- Closes the underside of a hollow foam wing after its spars and leads have been laid in, and makes the wing stiff in twist.
- Datum: x forward from the tail cone's end, y outward from the centreline, heights above the wing's flat underside.
- To be covered: spar tubes at x = 765 (to y = 450) and x = 751 (y 280 to 820); a short tube at x = 625 (to y = 210); leads between x = 704 and 744 (to y = 478); open cells up to 150 mm long between 4 mm ribs, out to y = 895.
- Ahead of about x = 773 the underside curves up, by 3 mm at x = 817. Toward the tip this curve begins further back, near x = 747 at y = 900, and from y = 830 the whole underside lifts as well, by 3 mm at y = 900. Round y = 258 a motor housing, 90 mm wide, bulges up to 16 mm below it.
- To stay open: a servo box, 56 × 48 mm, at x = 714, y = 498; a cooling grille, 54 mm wide, at y = 258 from x = 712 forward, and above it the air's way to the motor controller, 46 mm wide from x = 733 forward inside the motor housing's bulge, and 28 mm wide from x = 765 forward where it goes on up into the wing; a catch at x = 666 by the root.
- Glued into the cover above the grille: a screw anchor, 12 × 40 mm with a 5 mm boss, at x = 721, y = 258.
- Behind the cover: an aileron from y = 465 to 827, hinged at x = 616 at its inner end and 633 at its outer end. Its hinge pins reach 11 mm forward.
- Air load at 3 g: about 380 N/m².
- 2,000 a year.

An open channel twists easily, and a cover glued all round turns it into a closed box. Bead foam, moulded, matches the wing in stiffness and shrinkage and brings the outer shape with it.

One piece runs from y = 125 (120 at its rear corner) to 900 and reaches over all spars, leads and cells. The upper face is the glue face. It lies flat 3.5 mm above the underside. Ahead of the kink, near x = 773 inboard and 747 at the outer end, it climbs to 6.6 mm, because the skin below climbs too, and ends in a 5 mm land. Outside the motor housing the foam stays roughly 3 to 5.5 mm thick in this way, where a flat face would run out to almost nothing at the front edge.

The rear edge steps forward beyond y = 448. The servo box, grille, air's way and catch have their openings moulded in, and the screw anchor its bed, so nothing is cut afterwards.

The part in CadQuery (millimetres):

```python
"""Right spar cover, in its place on the aircraft: y is negative on this side, and z counts from the floor
on which the aircraft stands, so that the wing's flat underside lies at underside(|y|)."""

import math
import cadquery as cq

PLY = 3  # birch plywood
WALL = 1.5  # moulded root fittings
FIT = 0.1  # glue line and sliding play
SKIN = 3.5
EDGE = 3.4  # trailing edges
SCREW_BOSS = 5
ROOT_Y = 106
RIB_Y = 125
RIB_END = 608
WING_Z, DIHEDRAL, NOSE_HEIGHT = 127, 1.8, 0.24
WING = [
    (ROOT_Y + 0.3, 837, 541, 36, 0), (260, 837, 549, 35, 0), (500, 828.5, 570, 31, 0), (760, 819, 593, 27, 0),
    (830, 810, 599.5, 25, 0), (890, 792, 605, 22, 2), (932, 766, 608, 17, 7), (957, 737, 608, 13, 11),
    (972, 695, 608, 9, 15), (978, 655, 609, 6, 17), (980, 635, 612, 4.5, 18),
]
MOTOR_Y = 258
NACELLE = [
    (676, 14, 137, 156, 140, 2.4, 2.6), (698, 27, 132.5, 166, 140, 2.4, 4), (720, 35, 124.5, 174, 139, 2.5, 4.5),
    (765, 43, 117.5, 187, 139, 2.6, 4.5), (820, 45, 115.5, 198, 141, 2.6, 4.5), (850, 42, 117, 200, 144, 2.6, 4.5),
    (872, 38, 120, 198, 149, 2.6, 3.6), (885, 35, 125, 195, 152, 2.6, 3), (892, 31, 130, 192, 154, 2.6, 2.8),
]
MAIN_SPAR = (765, 150)
COVER_ROWS = [(120, 578, 772, 816), (260, 584, 773, 817), (448, 598, 772, 812), (456, 629, 772, 812), (760, 643, 769, 803), (846, 648, 761, 791),
              (900, 648, 747, 774)]  # y, rear edge, kink, front edge
COVER_NOSE, COVER_LAND, COVER_CURL = 6.6, 5, 3
WING_CATCH_X = 666
SCREW_BOSS_H = 7
CATCH_BUTTON = 10
WING_CATCH_W = 18
WING_CATCH_Z = WING_Z + WALL + 0.3
POD_Y = 11
AIR_WAY = (733, 830, 23)  # from the grille to the controller: x0, x1, half width
GRILLE_LINE, GRILLE_HALF, GRILLE_T = [(712, 126.6), (765, 117.3), (820, 115.3), (852, 117)], 27, WALL
ANCHORS, ANCHOR = [(721, 128), (841, 120)], (12, 40)  # x, z of the underside
AILERON_HINGE, AILERON_SWEEP, AILERON_HINGE_Z, AILERON_SPAN = (618.5, 521), 2.7, 5.5, (-55, 305)
HINGE_GAP = 0.6
END_GAP = 1.2
AILERON_SERVO = (103, 2.5)
SERVO = (28.5, 13, 24)
SERVO_AXIS = 7.5
SERVO_MID = SERVO_AXIS - SERVO[0] / 2
SERVO_BOX = (56, 48)
SERVO_BOX_X = 18
SERVO_BOX_H = 14.5
COVER_T = 1.5


def underside(y):
    """Height of the wing's flat underside."""
    return WING_Z + (y - ROOT_Y) * math.tan(math.radians(DIHEDRAL))


AILERON_FRAME = (
    cq.Location((*AILERON_HINGE, underside(AILERON_HINGE[1])), (1, 0, 0), DIHEDRAL)
    * cq.Location((0, 0, 0), (0, 0, 1), -AILERON_SWEEP)
    * cq.Location((0, 0, AILERON_HINGE_Z))
)
SERVO_BOX_FRAME = AILERON_FRAME * cq.Location((AILERON_SERVO[0] + SERVO_MID, 0, -AILERON_HINGE_Z), (0, 0, 1), -90)


def block(x0, x1, y0, y1, z0, z1):
    return cq.Workplane("XY", origin=(x0, y0, z0)).box(x1 - x0, y1 - y0, z1 - z0, centered=False)


def eased(rows, count, sizes):
    """Rows at even steps, on curves that pass through the given ones and never overshoot them."""
    steps = [math.hypot(b[0] - a[0], max(abs(v - u) for u, v in zip(a[1:1 + sizes], b[1:1 + sizes]))) for a, b in zip(rows, rows[1:])]
    rates = [[(v - u) / h for u, v in zip(a, b)] for a, b, h in zip(rows, rows[1:], steps)]
    slopes = [rates[0], *([2 * p * q / (p + q) if p * q > 0 else 0 for p, q in zip(a, b)] for a, b in zip(rates, rates[1:])), rates[-1]]
    out = []
    for i in range(count):
        s, k = i * sum(steps) / (count - 1), 0
        while k < len(steps) - 1 and s > steps[k]:
            s, k = s - steps[k], k + 1
        t, h = s / steps[k], steps[k]
        out.append([(1 + 2 * t) * (1 - t) ** 2 * a + t * (1 - t) ** 2 * h * p + t * t * (3 - 2 * t) * b + t * t * (t - 1) * h * q
                    for a, b, p, q in zip(rows[k], rows[k + 1], slopes[k], slopes[k + 1])])
    return out


def flank(x, half, keel, crown, mid, above, below, side):
    """One side of a full oval across x, from crown to keel."""
    points = []
    for k in range(13):
        s, c = math.sin(k * math.pi / 12), math.cos(k * math.pi / 12)
        high, power = (crown - mid, above) if c > 0 else (mid - keel, below)
        r = (abs(s) ** power + abs(c) ** power) ** (-1 / power)
        points.append(cq.Vector(x, side * half * r * s if 0 < k < 12 else 0, mid + high * r * c))
    pace = half * math.pi / 12
    tangents = [cq.Vector(0, way * side * pace, -0.01 * pace) for way in (1, -1)]
    return cq.Edge.makeSpline(points, tangents=tangents, parameters=list(range(13)), scale=False)


def hull(rows, count):
    """A smooth body along x."""
    return cq.Solid.makeLoft([cq.Wire.assembleEdges([flank(*row, 1), flank(*row, -1)]) for row in eased(rows, count, 3)])


def foil(y, lead, trail, nose, upper, lower):
    """A wing section at y. upper, lower: heights at the crest and at the trailing edge."""
    def point(f, crest, tail):
        u = (f - 0.3) / 0.7
        z = nose + (crest - nose) * math.sqrt(1 - (1 - f / 0.3) ** 2) if u < 0 else tail + (crest - tail) * (1 - 1.55 * u * u + 0.55 * u ** 3)
        return cq.Vector(lead + (trail - lead) * f, y, z)

    shares = [1 - math.cos(k * math.pi / 22) for k in range(12)]
    points = [*(point(f, *upper) for f in shares[::-1]), *(point(f, *lower) for f in shares[1:])]
    return cq.Wire.assembleEdges([
        cq.Edge.makeSpline(points, parameters=list(range(len(points)))),
        cq.Edge.makeLine(points[-1], points[0]),
    ])


def wing_rows():
    """Sections of the wing: y, leading and trailing edge, underside, nose and crest."""
    return [(y, lead, trail, low := underside(y) + curl, low + NOSE_HEIGHT * t + curl / 20, low + t) for y, lead, trail, t, curl in eased(WING, 40, 2)]


def wing_panel():
    return cq.Solid.makeLoft([foil(y, lead, trail, nose, (top, low + EDGE), (low, low)) for y, lead, trail, low, nose, top in wing_rows()])


def wing_skin():
    return cq.Workplane(obj=wing_panel()).union(cq.Workplane(obj=hull(NACELLE, 22)).translate((0, MOTOR_Y, 0)))


def surface_room(span):
    """The cut-out for a control surface, in the hinge's frame."""
    return block(-120, HINGE_GAP, span[0] - END_GAP, span[1] + END_GAP, -40, 40)


def servo_box_envelope(grow=0):
    outline = cq.Sketch().rect(SERVO_BOX[0] + 2 * grow, SERVO_BOX[1] + 2 * grow).vertices().fillet(4 + grow)
    return cq.Workplane("XY", origin=(SERVO_BOX_X, 0, COVER_T)).placeSketch(outline).extrude(SERVO_BOX_H, taper=2)


def grille_band(low, high, margin=5):
    """What lies between two heights over the nacelle's belly line."""
    (x0, z0), (x1, z1) = GRILLE_LINE[0], GRILLE_LINE[-1]
    line = [(x0 - 4, z0 + 0.9), *GRILLE_LINE[1:-1], (x1 + 4, z1 + 0.4)]
    under, over = ([(x, z + lift) for x, z in line] for lift in (low, high))
    return (
        cq.Workplane("XZ")
        .spline(under)
        .hLine(margin)
        .vLine(high - low)
        .hLine(-margin)
        .spline(over[::-1])
        .hLine(-margin)
        .vLine(low - high)
        .close()
        .extrude(GRILLE_HALF + margin, both=True)
    )


def grille_sheet(low, high, grow=0):
    (x0, _), (x1, _) = GRILLE_LINE[0], GRILLE_LINE[-1]
    outline = (
        cq.Workplane("XY", origin=((x0 + x1) / 2, 0, 0))
        .rect(x1 - x0 + 2 * grow, 2 * (GRILLE_HALF + grow))
        .extrude(200)
        .edges("|Z")
        .fillet(7 + grow)
    )
    return grille_band(low, high).intersect(outline)


def cover_room():
    """What the spar cover takes of the wing's underside. Its glue face is flat, and rises with the nose."""
    sections = []
    for y, rear, kink, front in COVER_ROWS:
        curl = COVER_CURL * (y >= COVER_ROWS[-1][0])
        flat, nose = underside(y) + curl + SKIN, underside(y) + curl + COVER_NOSE
        sections.append(cq.Wire.makePolygon([cq.Vector(x, y, z) for x, z in [
            (rear, 80), (rear, flat), (kink, flat), (front - COVER_LAND, nose), (front, nose), (front, 80)]], close=True))
    return cq.Workplane(obj=cq.Solid.makeLoft(sections, True))


def wing_bays():
    """Pockets that the wing shares with its spar cover: grille and its anchors, air passage, controller, servo and catch."""
    half = POD_Y + PLY + FIT
    nacelle = [
        grille_sheet(-8, GRILLE_T, 0.2),
        block(*AIR_WAY[:2], -AIR_WAY[2], AIR_WAY[2], 105, underside(MOTOR_Y) - 1),
        block(MAIN_SPAR[0], AIR_WAY[1], -half, half, 105, MAIN_SPAR[1]),
    ]
    for px, pz in ANCHORS:
        nacelle.append(block(px - ANCHOR[0] / 2 - FIT, px + ANCHOR[0] / 2 + FIT, -ANCHOR[1] / 2 - FIT, ANCHOR[1] / 2 + FIT, 110, pz + WALL))
        nacelle.append(cq.Workplane("XY", origin=(px, 0, pz)).circle((SCREW_BOSS + 0.4) / 2).extrude(SCREW_BOSS_H + 2))

    servo_lid = (
        cq.Workplane("XY", origin=(SERVO_BOX_X, 0, COVER_T))
        .rect(SERVO_BOX[0] + 0.4, SERVO_BOX[1] + 0.4)
        .extrude(-6)
        .edges("|Z")
        .fillet(4.2)
    )
    return [
        *(bay.translate((0, MOTOR_Y, 0)) for bay in nacelle),
        *(cq.Workplane(obj=bay.val().moved(SERVO_BOX_FRAME)) for bay in (servo_box_envelope(FIT), servo_lid)),
        block(WING_CATCH_X - WING_CATCH_W / 2 - 1, WING_CATCH_X + WING_CATCH_W / 2 + 1, RIB_Y - 1, RIB_Y + CATCH_BUTTON + 2, 120, WING_CATCH_Z + 5.5),
    ]


def wing_blank():
    """The wing's outside."""
    return (
        wing_skin()
        .cut(block(RIB_END - 0.5, 860, ROOT_Y - 5, RIB_Y, 110, 180))
        .cut(cq.Workplane(obj=surface_room(AILERON_SPAN).val().moved(AILERON_FRAME)))
    )


def make_left_spar_cover():
    cover = cover_room().intersect(wing_blank())
    for bay in wing_bays():
        cover = cover.cut(bay)
    return cover


left = make_left_spar_cover()

result = left.mirror("XZ")
```
